Twenty-six upright staves form the basket of a fruit press, which makes 39,000 a year. Two steel hoops hold them from outside, centred 110 and 335 mm above the foot, with an inner radius of 180 mm. At each hoop an M6 bolt passes through from inside; its cup head is 16 mm across and 3.5 mm high. A pressing plate 316 mm across must slide down inside without touching a head, and must find its way in when the basket stands up to 12 mm off centre. The basket must hold 35 litres. Juice leaves between the staves through gaps of 3 to 5 mm that don't clog. Wet mash pushes outward at up to 0.1 MPa.

Beech is hard, safe with food and cheap as planed strip, with the grain along the stave. Each is 16 mm thick and 455 mm long, which puts the inner faces 328 mm apart and gives about 38 litres.

The section is 39.5 mm wide outside and 36.5 mm inside. On 26 places that leaves gaps of 3.3 mm inside, widening to 3.9 mm, so whatever enters can pass. The outer face has an 8 mm flat and falls away 1.1 mm to the edges, to match the hoop's curve; the hoop then lies on the wood under the bolt.

The 17 mm counterbores are 4 mm deep and sink the heads by 0.5 mm. An 8 mm bevel at the top inside, with the plate's 6 mm clearance, takes up 14 mm of offset.

The worst bending is above the upper hoop: 0.1 × 40 × 120² / 2 = 29 N m, about 30 MPa at the bolt hole. Saw, drill and router do the rest.

The part in CadQuery (millimetres):

```python
"""Slat."""

import cadquery as cq

M6_HOLE = 6.5
SLAT_W, SLAT_H = 39.5, 455
SLAT_LAND, SLAT_CROWN = 8, 1.1  # the strip comes planed with a slight crown, so that the band lies on it under the nut
SLAT_T, SLAT_INNER_W = 16, 36.5  # the gaps widen outward, so that they don't clog
SLAT_BEVEL = 8  # inside, at the top: it leads the disc in and centres the cage
SUNK_D, SUNK = 17, 4  # the bolts' cup heads are sunk, so that the disc passes
BAND_Z = (110, 335)
SLAT_SIDE = [(SLAT_T / 2, SLAT_LAND / 2), (SLAT_T / 2 - SLAT_CROWN, SLAT_W / 2), (-SLAT_T / 2, SLAT_INNER_W / 2)]
SLAT_SECTION = SLAT_SIDE + [(x, -y) for x, y in reversed(SLAT_SIDE)]

INNER_FACE = cq.Plane(origin=(-SLAT_T / 2, 0, 0), xDir=(0, 0, 1), normal=(-1, 0, 0))

slat = (
    cq.Workplane("XY")
    .polyline(SLAT_SECTION)
    .close()
    .extrude(SLAT_H)
    .faces("<X")
    .edges(">Z")
    .chamfer(SLAT_BEVEL)
    .copyWorkplane(cq.Workplane(INNER_FACE))
    .pushPoints([(z, 0) for z in BAND_Z])
    .cboreHole(M6_HOLE, SUNK_D, SUNK)
)

result = slat
```
